In a jaw crusher the toggle pushes a sliding block rearward at every bite. Behind the block stands a pack of loose shims, and behind the shims this part, which hands the thrust on to the frame.

Heights are from the sole.

- Side walls 680 mm apart inside.
- Front face: flat, 1335 mm behind the frame's front. The shims bear on it over a width of 380 mm, centred.
- Behind it: the milled edges of two level plates, each 31.75 mm thick, at heights of 159 to 191 and 395 to 427 mm.
- Thrust: 512 kN rearward, about 293 mm high.
- An M42 jack screw passes through at mid-width, and an M24 draw rod 207 mm to either side, all 293 mm high. None may rub.
- Keep the space below 130 mm free for a return rod.
- Holes can't be corrected once the frame is welded.
- 60 a year, outdoors.

The thrust arrives between two supports with 204 mm of clear space, so this is a short, thick beam. I cut it from 76.2 mm S355 plate. Across the jack screw's hole, 380 − 54 = 326 mm of loaded width remain, and the bending is 512 000 × 204 / 8 / (326 × 76.2² / 6) = 41 MPa.

The web stands in front of both plates' edges, so the thrust presses the joints shut. It reaches 20 mm below the lower plate, which leaves a ledge for a heavy fillet weld. At the top it ends flush with the upper plate. A fillet has no room there, so the rear edge is bevelled 18 mm for a groove weld.

The holes are 54 mm for the screw and 36 for the rods. Each leaves 6 mm all round, so the threads still run free if welding pulls the frame slightly.

CAD program (OpenSCAD, mm):

```openscad
// Beam web. About the jack screw; y points down. The shims bear on it, and it bears on the edges of both beam plates

$fn = 96;
eps = 0.1;

T32 = 31.75;
T76 = 76.2;
STOCK = 5;
WALL_IN = 340;
HEAVY_WELD_LEG = 18;
WELD_ROOM = 6;  // what lies in a welded corner is bevelled by WELD_ROOM more than the leg
BEAM_Z = 293;
BEAM_GAP = 204;
BEAM_TOP = BEAM_Z + BEAM_GAP / 2 + T32;
BEAM_WEB_T = T76;
BEAM_SKIRT = 20;  // the web reaches below the lower plate, to take its fillet
DRAW_X = 207;
WEB_HOLES = [[-DRAW_X, 36], [0, 54], [DRAW_X, 36]];  // [x, d] for draw rods and jack screw

// Extrudes a side view from x0 to x1.
module across(x0, x1) {
    translate([x0, 0, 0])
        rotate([90, 0, 90])
            linear_extrude(x1 - x0)
                children();
}

// What is milled off an edge that lies in a welded corner; ways are the signs of the two ways out of that corner.
module weld_relief(corner, ways, leg) {
    size = leg + WELD_ROOM + STOCK;
    translate(corner)
        polygon([
            [-ways[0] * STOCK, -ways[1] * STOCK],
            [ways[0] * size, -ways[1] * STOCK],
            [-ways[0] * STOCK, ways[1] * size]
        ]);
}

// The groove for the flush weld between the web and the upper plate, from the side
module web_bevel() {
    weld_relief([BEAM_Z - BEAM_TOP, BEAM_WEB_T], [1, -1], HEAVY_WELD_LEG - WELD_ROOM);
}

difference() {
    translate([-WALL_IN, BEAM_Z - BEAM_TOP, 0])
        cube([2 * WALL_IN, 2 * (BEAM_TOP - BEAM_Z) + BEAM_SKIRT, BEAM_WEB_T]);

    for (hole = WEB_HOLES)
        translate([hole[0], 0, -eps])
            cylinder(d = hole[1], h = BEAM_WEB_T + 2 * eps);

    across(-WALL_IN - eps, WALL_IN + eps)
        web_bevel();
}
```
